Inside the yoke of a drone's camera head, this piece joins the tilt servo to a 30 g camera and swings with both from 45° down to 90° up. The datum is the tilt axis at the yoke's mid-plane, x to the right, y toward the lens, z up. The servo's output lies on the axis and points left; its ears rest at x = -10.5, with holes at z = 8.6 and -19.2, and its case fills z = -16.7 to 6.1 and y = ±6.1 and reaches right to x = 5.4. The camera's backing plate takes screws at x = 14, z = ±14; the yoke's cheeks are at x = ±22 and its floor is 28 mm below the axis; in the right cheek runs a bush held by an M2 screw on the axis. The servo stalls at 0.15 N m, and 100 are needed a year.

Everything hangs on three faces, left, front and right, so a U bent from one sheet does it. I use 2 mm aluminium 5052-H32, laser-cut, bent and black anodised. The forces are small: stall torque over the 27.8 mm between the ear screws is 5.4 N. Two millimetres give an M2 thread five turns, so the ears and the bush need no nuts.

The web stands 0.4 mm clear of the servo case. The left leg has a window 23.4 mm long that leaves a tab above and below for the ears. It runs on through the bend, because the case's corner would otherwise foul the inner radius. The right leg stops 0.6 mm short of the cheek.

The piece is 41 mm high. Its farthest corner swings on a radius of 24.5 mm and clears the yoke's floor by 3.5 mm. Two 2.4 mm holes in the web pass the camera's screws.

The part in CadQuery (millimetres):

```python
"""Cradle. Origin on the tilt axis, camera looking along +y: a web, two tabs for the servo's ears and a lug for the pivot."""

import cadquery as cq

SERVO_L = 22.8
SERVO_AXIS = 6.1
SERVO_MID = SERVO_AXIS - SERVO_L / 2
EAR_PITCH = 27.8
ARM_TOP = 15
ARM_T = 1.5
SHEET = 2
BEND_R = 2
YOKE_W = 48
WINDOW_PLAY = 0.3
PIVOT_PLAY = 0.6
TILT_SERVO_X = ARM_TOP - ARM_T - YOKE_W / 2  # the ears' underside
CRADLE_Y, CRADLE_Z, CRADLE_TAIL = 6.5, (-23, 18), 4.5
CRADLE_X = YOKE_W / 2 - SHEET - PIVOT_PLAY
CAMERA_HOLES = 28
M2 = 2
M2_HOLE = 2.4
EAR_Z = [SERVO_MID + way * EAR_PITCH / 2 for way in (-1, 1)]
CRADLE_WINDOW = [SERVO_MID + way * (SERVO_L / 2 + WINDOW_PLAY) for way in (-1, 1)]
CRADLE_RELIEF = 6  # the servo's window runs on through the bend

low, high = CRADLE_Z
back, width = CRADLE_Y + SHEET, CRADLE_X - TILT_SERVO_X

inside = (
    cq.Workplane("XY", origin=(TILT_SERVO_X + SHEET, -CRADLE_TAIL, low))
    .box(width - 2 * SHEET, CRADLE_Y + CRADLE_TAIL, high - low, centered=False)
    .edges("|Z and >Y")
    .fillet(BEND_R)
)
window = (
    cq.Workplane("YZ", origin=(TILT_SERVO_X, 0, SERVO_MID))
    .rect(YOKE_W, CRADLE_WINDOW[1] - CRADLE_WINDOW[0])
    .extrude(CRADLE_RELIEF)
)
ear_holes = (
    cq.Workplane("YZ", origin=(TILT_SERVO_X, 0, 0))
    .pushPoints([(0, z) for z in EAR_Z])
    .circle(M2 / 2)
    .extrude(SHEET)
)
pivot_hole = cq.Workplane("YZ", origin=(CRADLE_X, 0, 0)).circle(M2 / 2).extrude(-SHEET)
camera_holes = (
    cq.Workplane("XZ", origin=(CAMERA_HOLES / 2, back, 0))
    .rarray(1, CAMERA_HOLES, 1, 2)
    .circle(M2_HOLE / 2)
    .extrude(SHEET)
)

result = (
    cq.Workplane("XY", origin=(TILT_SERVO_X, -CRADLE_TAIL, low))
    .box(width, back + CRADLE_TAIL, high - low, centered=False)
    .edges("|Z and >Y")
    .fillet(BEND_R + SHEET)
    .cut(inside)
    .cut(window)
    .cut(ear_holes)
    .cut(pivot_hole)
    .cut(camera_holes)
)
```
